We need a guide for the small spring plunger that throws a safety pawl into its teeth when a lifting chain goes slack. It may sit idle for years in grinding dust and then has to work at once.

It mounts in a reamed 25 mm hole through a steel plate 31.75 mm thick; take the plate's rear face as datum. Behind the plate, your part lies midway between the pawl's two steel cheeks, which are 33 mm apart. The pawl's heel rests 30 mm behind that face while the chain is taut, and your part is what it rests on, with 2.2 kN in normal work and up to 4.5 kN if the hoist stalls against a stop. When the chain slackens, the heel moves away by about 10 mm.

The plunger is stainless, 17.92 mm in diameter and 25 mm long, with a 2 mm chamfer at each end. Its spring is 16 mm outside and should be 35 mm long when the plunger is pushed in flush. At the front, up to 10 mm may stand out of the plate. Forty a year.

Two jobs meet here: a slide that must never seize, and a stop for the heel. Phosphor bronze does not rust on to a stainless plunger, and it turns easily from bar.

The bore is 18 mm, which gives the plunger 0.08 mm of play, and 60 mm deep: 25 for the plunger and 35 for the spring. It is blind, with 8 mm of bronze left as the spring's seat, so no dust comes in from the front. With the plunger 10 mm out, 15 mm of it is still in the bore, and 12.5 mm of that, between the chamfers, guides it.

The rear part is 31 mm in diameter, which leaves 1 mm to each cheek, and ends 30 mm behind the plate. Its shoulder passes the heel's 4.5 kN into the plate at about 17 MPa, which the bronze bears easily, so the press fit does not carry it. The seat is 25.05 mm for that press fit and stands 6 mm out at the front.

The part in FreeCAD (millimetres):

```python
"""Plunger bush."""

import FreeCAD as App
import Part
from FreeCAD import Vector

COLUMN = 450
HALF = COLUMN / 2
RAIL = (90, 50)
RAIL_Y = -HALF - RAIL[1] / 2
REACH = 137  # from the carriage plate to the middle of a rail
PLATE_BACK = RAIL_Y - REACH
PIVOT_Y = -305
PAWL_HEEL = -52
BUSH_D = 31
BUSH_SEAT = (25, 38)
BUSH_BORE = 18
BUSH_DEPTH = 60
BUSH_OUT = PIVOT_Y + PAWL_HEEL - PLATE_BACK


def stepped(start, *steps, edge=1):
    """The outline (diameter, z) of a shaft from steps (diameter, end); edge is the chamfer at both ends, negative for a bore."""
    points = []
    for d, end in steps:
        points += [(d, start), (d, end)]
        start = end
    (d0, z0), (d1, z1) = points[0], points[-1]
    return [(d0 - 2 * edge, z0), (d0, z0 + abs(edge)), *points[1:-1], (d1, z1 - abs(edge)), (d1 - 2 * edge, z1)] if edge else points


def turned(outside, inside=None):
    """A body of revolution about z between two outlines."""
    inside = inside or [(0, outside[0][1]), (0, outside[-1][1])]
    points = [Vector(d / 2, 0, z) for d, z in outside + inside[::-1]]
    profile = Part.Face(Part.makePolygon(points + points[:1]))
    return profile.revolve(Vector(0, 0, 0), Vector(0, 0, 1), 360)


PLUNGER_BUSH = (stepped(-BUSH_SEAT[1], (BUSH_SEAT[0] + 0.05, 0), (BUSH_D, BUSH_OUT)),
                [(0, -BUSH_SEAT[1]), (0, BUSH_OUT - BUSH_DEPTH), (BUSH_BORE, BUSH_OUT - BUSH_DEPTH), (BUSH_BORE, BUSH_OUT - 0.5), (BUSH_BORE + 1, BUSH_OUT)])

result = turned(*PLUNGER_BUSH)
Part.show(result)
```
